An insulating plate covers the hood over the breaker's arc chutes. At each rear corner it needs a support that can be taken away with it, because the outer chute must then lift straight out. Please design that support, the same for both sides: 8,000 a year.

Take the inner face of the hood's steel side wall and the underside of the plate as datum. Two M3 screws come through the side wall from outside, 12 mm apart and 13 below the plate. One M3 screw comes down through the plate, 20 mm in from the wall and midway between the other two. Nobody can reach inside with a spanner once the plate is on.

Along the wall there is room for 16 mm to each side of that middle. Below the plate 45 mm are free. The chute's edge lies 12 mm in from the wall. The support carries only its share of the plate, in passing hot gas.

The plate's screw stands 20 mm in from the wall, while the chute begins at 12. Any support for it therefore overhangs the chute and has to come off, so this is a separate angle that screws to the wall.

It is blanked from 2 mm DC01 and folded once, with an inside radius of 1; a small die pays at 8,000 a year. One leg lies against the wall and is 21 high, the other lies under the plate and is 28 long. Both are 24 wide, which leaves 4 mm to each end of the room.

All three holes are 4.2 mm, for self-clinching M3 nuts. These stay in the sheet, so every screw is worked from outside or above. Two screws in the wall keep the angle from turning when the plate's screw is tightened. Being symmetrical about its middle, one piece serves left and right.

The part in OpenSCAD (millimetres):

```openscad
// Hood cleat. An angle inside a cheek of the hood; it comes off with the plate, and frees the outer arc chute
// The side wall's inner face is at x = 153, the plate's underside at z = 400, and the angle's middle at y = 0

$fn = 96;
eps = 0.01;

CLINCH_D = 4.2;
SEAT_X = 153; // inner face of the hood's side wall
HOOD_T = 2;
HOOD_Z = [340, 400];
HOOD_TOP_SCREW_X = 133;
CLEAT_W = 24;
CLEAT_LOW = 379;
CLEAT_HOLES = [[-6, 387], [6, 387]]; // (y, z)
BEND_R = 1; // inside radius

t = HOOD_T;
screw_x = HOOD_TOP_SCREW_X;
x = SEAT_X - t / 2;
z = HOOD_Z[1] - t / 2;
end_x = screw_x - 8;

// A rectangle from low to high, its high corner rounded.
module rounded_corner(low, high, radius) {
    hull() {
        polygon([low, [high[0], low[1]], [low[0], high[1]]]);
        translate([high[0] - radius, high[1] - radius]) circle(radius);
    }
}

// The section of the bent sheet, in (x, z).
module strip() {
    difference() {
        rounded_corner([end_x, CLEAT_LOW], [SEAT_X, HOOD_Z[1]], BEND_R + t);
        rounded_corner([end_x - eps, CLEAT_LOW - eps], [SEAT_X - t, HOOD_Z[1] - t], BEND_R);
    }
}

difference() {
    rotate([90, 0, 0]) linear_extrude(CLEAT_W, center = true) strip();

    for (hole = CLEAT_HOLES)
        translate([x, hole[0], hole[1]])
            rotate([0, 90, 0])
                cylinder(d = CLINCH_D, h = t + 2 * eps, center = true);

    translate([screw_x, 0, z])
        cylinder(d = CLINCH_D, h = t + 2 * eps, center = true);
}
```
